Work is clamped to this removable plate on a gauge. Positions are x, y from its centre; heights are from the table below.

- Top face at 14 mm, with M6 threads at 12.5 mm pitch over 250 x 250 mm.
- It stands on three 8 mm balls, fixed in it, centres at 6.5 mm: (-140, 0), (70, ±140). They rest in vees on the table, which point to the plate's centre.
- Hold-downs at (-140, 14), (56, ±140): 6 mm sleeves; springs 12.5 mm across press down on the plate at 9.3 mm with 130 N each; screw heads end at 13.2 mm.
- Guide noses at (-140, ±60): shoulders up to 5.5 mm, then cones from 10 to 4 mm diameter, ending at 11.5 mm. No contact once seated.
- Load: 225 N anywhere on the grid. Master and workpiece weigh the same.
- Lifted by hand; chips and coolant. 200 a year.

The plate is 305 mm square, which leaves a margin round the grid for balls, hold-downs and guides. It is 8 mm thick, so its underside lies 0.5 mm above the guides' shoulders. In 6061-T6 it weighs under 2 kg.

There are 21 x 21 M6 threads, each countersunk to 7 mm so that screws start easily and no burr lifts a post. They run right through, which lets chips and coolant out.

From above, 13 mm counterbores 4.7 mm deep put the spring faces at 9.3 mm and keep screw heads below the top. From below come the ball sockets and 12 mm pockets, 6 mm deep, for the noses. The pockets leave 2 mm of metal.

Treated as a round plate of 150 mm radius on three points, with half a solid one's stiffness because of its holes, the plate sags about 0.2 mm under 225 N at its middle. Master and workpiece cause the same sag, so it drops out.

Milling starts from thicker stock: outline and grid first, then the underside is faced to thickness and its sockets cut.

The top edge has a 1 mm chamfer. Facing the underside leaves the lower edge sharp, just where fingers lift the plate, so it gets a 0.5 mm chamfer all round in the same setup.

CAD program (build123d, mm):

```python
"""Fixture plate. z = 0 is its underside, 6 mm above the table; PLATE_TOP and the other heights among the constants count from under the gauge's feet, where the table's top is at 160."""

import math
from collections import namedtuple
from build123d import *

Holes = namedtuple("Holes", "kind d depth way mouths through pitch", defaults=(False, None))
PITCH = {2: 0.4, 2.5: 0.45, 3: 0.5, 4: 0.7, 5: 0.8, 6: 1, 8: 1.25, 10: 1.5, 16: 2}  # ISO metric coarse
LEAD_IN = 0.3
UP = (0, 0, 1)
DOWN = (0, 0, -1)
SIDES = (1, -1)
SOLE_Z = 109
SOLE_T = 8
BEAM_Z = SOLE_Z + SOLE_T
SADDLE_TOP = BEAM_Z + 35
TABLE_T = 8
SEAT_BALL = 8
SEAT_OUT, SEAT_FRONT, HOLD_ASIDE = 140, 70, 14  # in the plate's margin
SEATS = [(-SEAT_OUT, 0), *((SEAT_FRONT, s * SEAT_OUT) for s in SIDES)]
HOLDS = [(-SEAT_OUT, HOLD_ASIDE), *((SEAT_FRONT - HOLD_ASIDE, s * SEAT_OUT) for s in SIDES)]
HOLD_SLEEVE, HOLD_SPRING = (6, 4.2, 11), (12.5, 6.2, 1.7)  # 130 N beside each ball; 225 N on a corner of the grid takes 90 off one
RESTS, REST_NOSE = [(-SEAT_OUT, s * 60) for s in SIDES], (10, 4, 6)  # 0.5 under the plate; their noses lead it on to the vees, one way round only
PLATE, PLATE_T, PLATE_TOP, PLATE_EDGE, GRID, GRID_PITCH, GRID_SINK = 305, 8, 174, 1, 21, 12.5, 7
PLATE_LOWER_EDGE = 0.5  # where fingers lift the plate
SEAT_BALL_Z = PLATE_TOP - PLATE_T + 0.5


def corners_of(points):
    """Each corner with the unit ways toward the one before and the one after."""
    flat = [Vector(p[0], p[1]) for p in points]
    return [(b, (a - b).normalized(), (c - b).normalized(), p[2] if len(p) > 2 else 0) for a, b, c, p in zip(flat[-1:] + flat, flat, flat[1:] + flat, points)]


def outline(points):
    """A flat face through corners (x, y) or (x, y, radius)."""
    stops = []
    for b, u, v, r in corners_of(points):
        half = math.radians(u.get_angle(v)) / 2
        stops.append((b + u * (r / math.tan(half)), b + (u + v).normalized() * (r / math.sin(half) - r), b + v * (r / math.tan(half))) if r else (b,))
    edges = []
    for here, there in zip(stops, stops[1:] + stops):
        if len(here) == 3:
            edges.append(Edge.make_three_point_arc(*here))
        if (there[0] - here[-1]).length > 1e-6:
            edges.append(Edge.make_line(here[-1], there[0]))
    face = Face(Wire(edges))
    return face if face.normal_at().Z > 0 else -face


def oblong(x0, x1, y0, y1, r=0):
    return [(x0, y0, r), (x1, y0, r), (x1, y1, r), (x0, y1, r)]


def centred(w, h, r=0, at=(0, 0)):
    return oblong(at[0] - w / 2, at[0] + w / 2, at[1] - h / 2, at[1] + h / 2, r)


def upward(face, z0, z1, mode=Mode.ADD):
    """Extrudes an (x, y) sketch."""
    return extrude(Pos(0, 0, z0) * face, z1 - z0, dir=UP, mode=mode)


def section(profile):
    """A half section through (r, z); a third number bends the way to that point round a centre on the axis at that z."""
    edges = []
    for a, b in zip(profile, profile[1:] + profile):
        p, q = Vector(a[0], 0, a[1]), Vector(b[0], 0, b[1])
        if len(b) == 3:
            c = Vector(0, 0, b[2])
            bulge = (p + q - c * 2) if (p + q - c * 2).length > 1e-6 else Vector(1, 0, 0)
            edges.append(Edge.make_three_point_arc(p, c + bulge.normalized() * (q - c).length, q))
        else:
            edges.append(Edge.make_line(p, q))
    return Face(Wire(edges))


def core_hole(h):
    """Tap drill and its depth."""
    pitch = h.pitch or PITCH[h.d]
    return round(h.d - pitch + 0.001, 1 if h.d != 2.5 else 2), h.depth + (0 if h.through else 2 * pitch)


def lead_in(h):
    return LEAD_IN if h.d > 2.5 else LEAD_IN / 2


def hole_profile(h):
    r = h.d / 2
    if h.kind == "sink":
        return [(0, 0), (r, 0), (0, r)]
    if h.kind == "ball":
        return [(0, 0), (r + LEAD_IN, 0), (r, LEAD_IN), (r, h.depth), (0, h.depth + r, h.depth)]
    if h.kind == "tap" and not h.through:
        core, deep = core_hole(h)
        return [(0, 0), (r, 0), (r, h.depth), (core / 2, h.depth), (core / 2, deep), (0, deep)]
    if h.kind in ("ream", "seat", "pilot"):
        return [(0, 0), (r + lead_in(h), 0), (r, lead_in(h)), (r, h.depth), (0, h.depth)]
    return [(0, 0), (r, 0), (r, h.depth), (0, h.depth)]


def drill(sets):
    tools = [(h, Solid.revolve(section(hole_profile(h)), 360, Axis.Z)) for h in sets]
    if tools:
        add([Plane(m, z_dir=h.way).location * tool for h, tool in tools for m in h.mouths], mode=Mode.SUBTRACT)


def at_z(points, z):
    return [(p[0], p[1], z) for p in points]


TABLE_TOP = SADDLE_TOP + TABLE_T
GRID_STEPS = range(-(GRID // 2), GRID // 2 + 1)
GRID_HOLES = [(i * GRID_PITCH, j * GRID_PITCH, PLATE_T) for j in GRID_STEPS for i in GRID_STEPS]
HOLD_FLOOR = TABLE_TOP + HOLD_SLEEVE[2] - HOLD_SPRING[2]
PLATE_OUTLINE = centred(PLATE, PLATE, 8)
PLATE_HOLES = [Holes("tap", 6, PLATE_T, DOWN, GRID_HOLES, True), Holes("sink", GRID_SINK, 0, DOWN, GRID_HOLES),
               Holes("drill", HOLD_SLEEVE[0] + 1, PLATE_T, DOWN, at_z(HOLDS, PLATE_T), True), Holes("flat", HOLD_SPRING[0] + 0.5, PLATE_TOP - HOLD_FLOOR, DOWN, at_z(HOLDS, PLATE_T)),
               Holes("ball", SEAT_BALL, SEAT_BALL_Z - PLATE_TOP + PLATE_T, UP, at_z(SEATS, 0)), Holes("flat", REST_NOSE[0] + 2, REST_NOSE[2], UP, at_z(RESTS, 0))]

with BuildPart() as plate:
    upward(outline(PLATE_OUTLINE), 0, PLATE_T)
    chamfer(plate.faces().sort_by(Axis.Z)[-1].edges(), PLATE_EDGE)
    chamfer(plate.faces().sort_by(Axis.Z)[0].edges(), PLATE_LOWER_EDGE)
    drill(PLATE_HOLES)

result = plate.part
```
